- One sheet of a servo motor's wound core, 45 mm long in all. Datum: the shaft axis, with one tooth at 0°.
- Twelve coils, one to a tooth, 82 turns each of wire 0.43 mm over its enamel, laid by a 1.4 mm needle from the bore.
- The rotor inside is 31.1 mm in diameter and has ten poles; each tooth carries a peak flux of 0.3 mWb at 250 Hz.
- Outside, an aluminium housing bored to 56 mm is shrunk on and must still grip when 80 K warmer.
- A 2 mm pin in the housing reaches in to radius 27 at 180°.
- Insulating end rings have pegs of 1.58 mm, pressed in at radius 25.7, at 30°, 120°, -120° and -30°.
- Quantity: 2.7 million a year.

At 250 Hz a solid core would overheat, so I stack 0.5 mm M400-50A sheet, stamped in a progressive die.

Flux sets the iron. A tooth 4 mm wide over 45 mm runs at 0.3 mWb / 180 mm² = 1.7 T, about as far as this steel goes. Each side of the yoke carries half of that; 2.2 mm behind the middle of a slot gives 1.5 T. The slot between, from 17 to 25 mm out, is left for copper.

The bore is 32 mm, a gap of 0.45 mm to the rotor. Slots open 1.8 mm wide, so the needle passes.

The outside is 56.09 mm. Aluminium outgrows steel by about 0.05 mm at 80 K, and 0.04 mm of grip remains. The pin's notch, 2.1 mm wide and 1.3 mm deep, and the four 1.5 mm peg holes lie behind teeth, where the flux divides. Even so, a peg hole leaves only 1.52 mm of iron to the slot on each side, 3.05 mm where the tooth has 4: 0.3 mWb / 137 mm² = 2.2 T. Those four teeth saturate at the root, but only for about 1 mm of the flux's way, so little flux is lost.

The model, in build123d:

```python
"""Stator lamination. One ring of twelve teeth, for needle winding."""

import math
from build123d import *

TEETH = 12
SHEET = 0.5
CORE_D = 56
BORE_D = 32
SHRINK_FIT = 0.09             # the housing still grips the core when it is 80 K warmer
TOOTH_W, SHOE_X, YOKE_X, SLOT_OPENING, SLOT_R, SLOT_APEX_R = 4, 17, 25, 1.8, 0.5, 2
NOTCH_W = 2.1
NOTCH_DEPTH = 1.3
PEG_R = 25.7
PEG_D = 1.5
PEG_ANGLES = (30, 120, -120, -30)


def tan(degrees):
    return math.tan(math.radians(degrees))


def turned(point, degrees):
    c, s = math.cos(math.radians(degrees)), math.sin(math.radians(degrees))
    return (point[0] * c - point[1] * s, point[0] * s + point[1] * c, *point[2:])


CORE_PEGS = [turned((PEG_R, 0), a) for a in PEG_ANGLES]


def outline(corners, plane=Plane.XY):
    """A sketch through the corners, rounded where they have a radius."""
    with BuildSketch(plane) as sketch:
        Polygon(*[c[:2] for c in corners], align=None)
        for x, y, radius in (c for c in corners if len(c) > 2):
            fillet(sketch.vertices().sort_by_distance((x, y, 0))[0], radius)
    return sketch.sketch


HALF_SLOT = 180 / TEETH


def on_slot_line(x, off=0):
    """The point at x in a tooth's frame that lies off the middle line of the slot beside it."""
    return x, x * tan(HALF_SLOT) - off / math.cos(math.radians(HALF_SLOT))


def mirrored(corners):
    """The same corners, backward, at the next tooth."""
    return [turned((x, -y, *r), 2 * HALF_SLOT) for x, y, *r in reversed(corners)]


def slot_corners():
    """The slot between the teeth at 0 and 30 degrees, with its opening led into the bore."""
    side = [on_slot_line(BORE_D / 2 - 1.5, SLOT_OPENING / 2), on_slot_line(SHOE_X, SLOT_OPENING / 2), (SHOE_X, TOOTH_W / 2, SLOT_R), (YOKE_X, TOOTH_W / 2, SLOT_R)]
    return [*side, (*on_slot_line(YOKE_X), SLOT_APEX_R), *mirrored(side)]


def notch_corners():
    floor, out = NOTCH_DEPTH - CORE_D / 2, -CORE_D / 2 - 0.5
    return [(out, -NOTCH_W / 2), (floor, -NOTCH_W / 2, 0.25), (floor, NOTCH_W / 2, 0.25), (out, NOTCH_W / 2)]


with BuildPart() as lamination:
    with BuildSketch():
        Circle((CORE_D + SHRINK_FIT) / 2)
        Circle(BORE_D / 2, mode=Mode.SUBTRACT)
        with PolarLocations(0, TEETH):
            add(outline(slot_corners()), mode=Mode.SUBTRACT)
        add(outline(notch_corners()), mode=Mode.SUBTRACT)
        with Locations(*CORE_PEGS):
            Circle(PEG_D / 2, mode=Mode.SUBTRACT)
    extrude(amount=SHEET)

result = lamination.part
```
